In a robot's elbow gearbox, a motor pinion with 39 teeth of module 2 drives a wheel 116 mm away, which turns the wrist's tilting shaft. Measured forward from the gearbox's rear wall, the pinion's teeth lie from 2 to 22 mm, and the next shaft begins at 24 mm. A 45 x 58 x 7 mm bearing sits flush in that wall and must carry the wheel alone. The Ø34 shaft plugs in from the front, reaches 12 mm behind the wall, and is pulled out whenever the wrist comes off.

Torque peaks at 24 N m in both directions, speed at 2,190 rpm, in grease. The gears must run quietly. Make 400 a year.

The centre distance and the pinion fix 77 teeth. At 154 mm pitch diameter, 24 N m is only 312 N on the teeth, while the pitch line runs at 17.6 m/s. Accuracy therefore matters more than strength.

The wheel is 16MnCr5, turned and hobbed with stock on the flanks, then case-hardened. Bore and hub are ground, and a gear shop hones the flanks.

The teeth are 18 mm wide, from 4 to 22 mm in front of the wall, all within the pinion's width. Behind them a Ø49 shoulder meets the bearing's inner ring, and a Ø45 journal passes through it. The wheel so stays in the gearbox when the shaft leaves.

The bore is 34 mm with a broached keyway for a low 6 x 4 key. Its slot is 1.6 mm deep and leaves 3.9 mm of the journal's 5.5 mm wall; a normal key's 2.8 mm would leave 2.7.

The part in CadQuery (millimetres):

```python
"""J5 wheel, for the wrist's tilting shaft. z runs forward along the shaft, and the gearbox's rear wall lies at z = 176."""

import math
import cadquery as cq

LEAD_IN = 0.5


def polar(r, angle):
    return r * math.cos(math.radians(angle)), r * math.sin(math.radians(angle))


GEAR_X0 = 176
WRIST_MODULE = 2
WRIST_WHEEL_TEETH = 77
J5_TAIL_BEARING = (45, 58, 7)

WHEEL_KEY_WIDTH, WHEEL_KEY_IN_HUB = 6, 1.6  # DIN 6885 A

PRESSURE_ANGLE, BACKLASH = 20, 0.05  # backlash of each gear, in modules


def tip_d(module, teeth):
    return module * (teeth + 2)


def gap_flank(module, teeth):
    """Root, foot, middle and tip of one flank of a gap that lies on +x."""
    pitch, alpha = module * teeth / 2, math.radians(PRESSURE_ANGLE)
    base, root, tip = pitch * math.cos(alpha), pitch - 1.25 * module, pitch + 1.05 * module

    def half_gap(r):
        pressure = math.acos(min(1, base / r))
        return math.degrees((math.pi / 2 + BACKLASH) / teeth + math.tan(pressure) - pressure - math.tan(alpha) + alpha)

    foot = max(root + 0.35 * module, base)
    return [polar(root, half_gap(foot) - math.degrees(0.36 * module / root)), *(polar(r, half_gap(r)) for r in (foot, (foot + tip) / 2, tip))]


J5_WHEEL_X = GEAR_X0 + 4
J5_WHEEL_END = GEAR_X0 + 22
J5_TAIL_D = 34
J5_HUB_X = GEAR_X0 - J5_TAIL_BEARING[2] - 1

# Blank
collar = (
    cq.Workplane("XY", origin=(0, 0, GEAR_X0))
    .circle(J5_TAIL_BEARING[0] / 2 + 2)
    .extrude(J5_WHEEL_X - GEAR_X0)
    .faces("<Z").edges().chamfer(LEAD_IN)
)
hub = (
    cq.Workplane("XY", origin=(0, 0, J5_HUB_X))
    .circle(J5_TAIL_BEARING[0] / 2)
    .extrude(GEAR_X0 - J5_HUB_X)
    .faces("<Z").edges().chamfer(LEAD_IN)
)
wheel = (
    cq.Workplane("XY", origin=(0, 0, J5_WHEEL_X))
    .circle(tip_d(WRIST_MODULE, WRIST_WHEEL_TEETH) / 2)
    .extrude(J5_WHEEL_END - J5_WHEEL_X)
    .edges("%CIRCLE").chamfer(LEAD_IN)
    .union(collar)
    .union(hub)
    .faces(">Z").workplane()
    .hole(J5_TAIL_D)
    .edges(cq.selectors.RadiusNthSelector(0)).chamfer(LEAD_IN)
)

# Teeth
root, foot, middle, tip = gap_flank(WRIST_MODULE, WRIST_WHEEL_TEETH)
gap = (
    cq.Workplane("XY", origin=(0, 0, J5_WHEEL_X - 1))
    .moveTo(tip[0] + WRIST_MODULE, 0)
    .lineTo(*tip)
    .threePointArc(middle, foot)
    .tangentArcPoint(root, relative=False)
    .lineTo(root[0], 0)
    .mirrorX()
    .extrude(J5_WHEEL_END - J5_WHEEL_X + 2)
    .val()
)
gaps = (
    cq.Workplane("XY")
    .polarArray(0, 180 / WRIST_WHEEL_TEETH, 360, WRIST_WHEEL_TEETH)
    .eachpoint(lambda place: gap.moved(place))
)
wheel = wheel.cut(gaps)

# Keyway
keyway = cq.Workplane("XY", origin=(0, 0, J5_HUB_X)).box(
    J5_TAIL_D / 2 + WHEEL_KEY_IN_HUB, WHEEL_KEY_WIDTH, J5_WHEEL_END - J5_HUB_X, centered=(False, True, False)
)

result = wheel.cut(keyway)
```
